We need one handle that serves both the door and the pull-out table of a laboratory cabinet. Each cabinet takes two, so that is 600 a year.

Both panels have 4.5 mm holes at 96 mm centres. M4 x 12 screws come through from behind, through 3 mm of steel on the door and 3.5 mm on the table. On the door the handle stands upright, on the table it lies level.

Users wear gloves, often wet, and wipe the handle with water and 70% ethanol. Normal pulls are below 30 N. Design for 150 N straight out at the middle, for a table that sticks.

When the door is shut, its inner face stands 56.5 mm in front of the table's front wall, and the table's handle has to fit between them.

A bent rod needs no tool of its own and has no joints to trap liquid. I chose 8 mm stainless 304, which stands the wiping without a coat that gloves would wear off.

The rod's axis is 32 mm from the panel, which leaves 28 mm behind it for gloved fingers and 88 mm between the legs. The outside reaches 36 mm, so 20.5 mm stays free in front of the table's handle when the door shuts.

Taken as a beam on two supports, the bar sees 150 N x 96 mm / 4 = 3600 N mm. An 8 mm rod has a section modulus of 50 mm³, so that is 72 MPa, about a third of the yield strength.

The bends have a 14 mm radius at the axis. That leaves 18 mm of straight leg, enough for an M4 thread 12 mm deep. The screws reach 9 mm into it on the door and 8.5 mm on the table.

The part in build123d (millimetres):

```python
"""Handle."""

from build123d import *

HANDLE_SPAN, HANDLE_H, HANDLE_D, HANDLE_R, HANDLE_TAP = 96, 32, 8, 14, 12
ON = (Align.CENTER, Align.CENTER, Align.MIN)
CUT = Mode.SUBTRACT

x = HANDLE_SPAN / 2
with BuildPart() as handle:
    with BuildLine(Plane.XZ):
        FilletPolyline((-x, 0), (-x, HANDLE_H), (x, HANDLE_H), (x, 0), radius=HANDLE_R)
    with BuildSketch():
        with Locations((-x, 0)):
            Circle(HANDLE_D / 2)
    sweep()
    with GridLocations(HANDLE_SPAN, 0, 2, 1):
        Cylinder(2, HANDLE_TAP, align=ON, mode=CUT)

result = handle.part
```
